A stepper motor of 1.8 kg hangs under a 10 mm plate, face up, and drives a toothed belt that runs between the two. Design the supports that hold it there: four to a machine, 160 a year.

The motor's face must stay 30 mm below the plate. Its flange is 5 mm thick, with clearance holes for M5 on a 47.14 mm square. The plate has slots for M5 above them, because the motor is shifted by up to 4 mm to tension the belt. Screws come from above and from below.

The belt leaves the motor parallel to two sides of that square, and its strands reach 17.05 mm to either side of the motor's axis. Allow for 150 N of belt pull across the four supports.

Four separate posts do this job with one simple shape, where a bracket would need bends and a cut-out for the belt. Each is a 30 mm length of 10 mm bright 6061 bar, faced, drilled through at 4.2 mm and tapped M5 at both ends.

The belt sets the diameter. A post's axis lies 23.57 mm from the motor's centre line, so a 5 mm radius leaves 1.5 mm to the strand. A 14 mm post would touch it.

Each thread is 11 mm deep. An M5 × 14 screw through the flange and an M5 × 20 through washer and plate both enter by 9 mm, nearly two diameters, and their tips stay 12 mm apart.

Held at both ends, a post bends with 150 N ÷ 4 × 15 mm = 0.56 N m, which gives about 6 MPa at the tapped section. The flat end faces keep the motor square to the plate, and their edges are broken by 0.5 mm.

The part in CadQuery (millimetres):

```python
"""Motor stand-off."""

import cadquery as cq

TAP_DRILL = {3: 2.5, 4: 3.3, 5: 4.2, 6: 5.0, 8: 6.8, 10: 8.5, 12: 10.2}
COVER_ROOM = 30
STANDOFF_D = 10
STANDOFF_THREAD = 10

standoff = (
    cq.Workplane("XY")
    .circle(STANDOFF_D / 2)
    .extrude(COVER_ROOM)
    .faces("<Z or >Z")
    .edges()
    .chamfer(0.5)
    .faces(">Z")
    .workplane()
    .hole(TAP_DRILL[5])
    .faces(">Z")
    .workplane()
    .hole(5, STANDOFF_THREAD + 1)
    .faces("<Z")
    .workplane()
    .hole(5, STANDOFF_THREAD + 1)
)

result = standoff
```
